- Joins the two ends of an open toothed belt and ties them to a sliding carriage, on both level axes of a dispensing machine.
- Belt: HTD 3M, 15 wide, from 3 to 18 above the machine bed. Its tooth lands run 9.17 from the loop's centreline, teeth inward.
- The returning strand's tooth tips lie 8.07 on the other side of that centreline.
- Carriage: underside 26 above the bed, in a tunnel 30 wide. Two countersunk M4 x 12 screws come down through 4.5 of metal, 32 apart and 1 from the centreline towards the clamped strand.
- A clamp plate presses the belt's back; its two M3 screws are 18 apart and 22.3 above the bed.
- The motor pulls up to 125 N, in both directions.
- 120 a year.

The pull should pass through the belt's teeth and not rely on friction. The anchor is therefore a 44 mm long block inside the loop, with 14 grooves at 3 mm pitch in one face. Seven teeth of each belt end lie in them, so 125 N comes to about 18 N a tooth.

The grooves are 2.4 wide and 1.3 deep, for teeth 1.1 high. They are open at the bottom, so the belt enters from below, and they end just above its upper edge. That leaves solid metal for the clamp's M3 threads.

The back face stands 6 mm past the centreline and clears the returning teeth by 2 mm. The underside clears the bed by 1 mm. Two M4 threads, 9 deep, take the carriage screws.

It is milled from 6061-T6 and anodised. The grooves are straight cuts with one small cutter, so no special tool is needed.

The model, in build123d:

```python
"""Belt anchor."""

import math
from build123d import *

G14, G18 = 13.16, 9.73  # ISO 228 pipe threads G1/4 and G1/8
PITCH = {3: 0.5, 4: 0.7, 5: 0.8, 6: 1, 8: 1.25, G18: 0.907, G14: 1.337}
CORE = {3: 2.5, 4: 3.3, 5: 4.2, 6: 5, 8: 6.8, G14: 11.8}
TUNNEL_TOP = 26
BELT_PITCH = 3
BELT_W = 15
BELT_Z = 10.5
TEETH = 20
PITCH_R = BELT_PITCH * TEETH / (2 * math.pi)
LAND_R = PITCH_R - 0.38
ANCHOR_L, ANCHOR_BACK, ANCHOR_LOW, ANCHOR_GROOVES, GROOVE_W, GROOVE_DEPTH = 44, -6, 1, 14, 2.4, 1.3
ANCHOR_SCREWS = [(-16, 1), (16, 1)]
CLAMP_SCREWS = (-9, 9)
CLAMP_SCREW_Z = 22.3
DOWN = (0, 0, -1)
RIGHT = (1, 0, 0)
FRONT = (0, -1, 0)
BACK = (0, 1, 0)
CUT = Mode.SUBTRACT


def facing(point, way):
    """A place at point whose z axis looks along way."""
    return Plane(point, x_dir=BACK if way[0] else RIGHT, z_dir=way).location


def slab(xs, ys, zs, mode=Mode.ADD):
    with Locations((min(xs), min(ys), min(zs))):
        Box(*(abs(b - a) for a, b in (xs, ys, zs)), align=Align.MIN, mode=mode)


def boss(points, way, d, length, mode=Mode.ADD):
    with Locations(*[facing(p, way) for p in points]):
        Cylinder(d / 2, length, align=(Align.CENTER, Align.CENTER, Align.MIN), mode=mode)


def drilled(points, way, d, depth):
    boss(points, way, d, depth, CUT)


def tapped(points, way, size, depth):
    """Blind threads, drilled three pitches deeper."""
    drilled(points, way, size, depth)
    drilled(points, way, CORE[size], depth + 3 * PITCH[size])


def slots(points, length, width, angle, depth, plane=Plane.XY):
    with BuildSketch(plane) as sketch:
        with Locations(*points):
            SlotOverall(length, width, rotation=angle)
    extrude(sketch.sketch, depth, mode=CUT)


GROOVES_X = [BELT_PITCH * (k - (ANCHOR_GROOVES - 1) / 2) for k in range(ANCHOR_GROOVES)]
GROOVE_TOP = BELT_Z + BELT_W / 2

with BuildPart() as anchor:
    slab((-ANCHOR_L / 2, ANCHOR_L / 2), (ANCHOR_BACK, LAND_R), (ANCHOR_LOW, TUNNEL_TOP))
    slots([(x, 0) for x in GROOVES_X], 2 * GROOVE_TOP + GROOVE_W, GROOVE_W, 90, GROOVE_DEPTH, Plane.XZ.offset(-LAND_R))
    tapped([(x, y, TUNNEL_TOP) for x, y in ANCHOR_SCREWS], DOWN, 4, 9)
    tapped([(x, LAND_R, CLAMP_SCREW_Z) for x in CLAMP_SCREWS], FRONT, 3, 7)

result = anchor.part
```
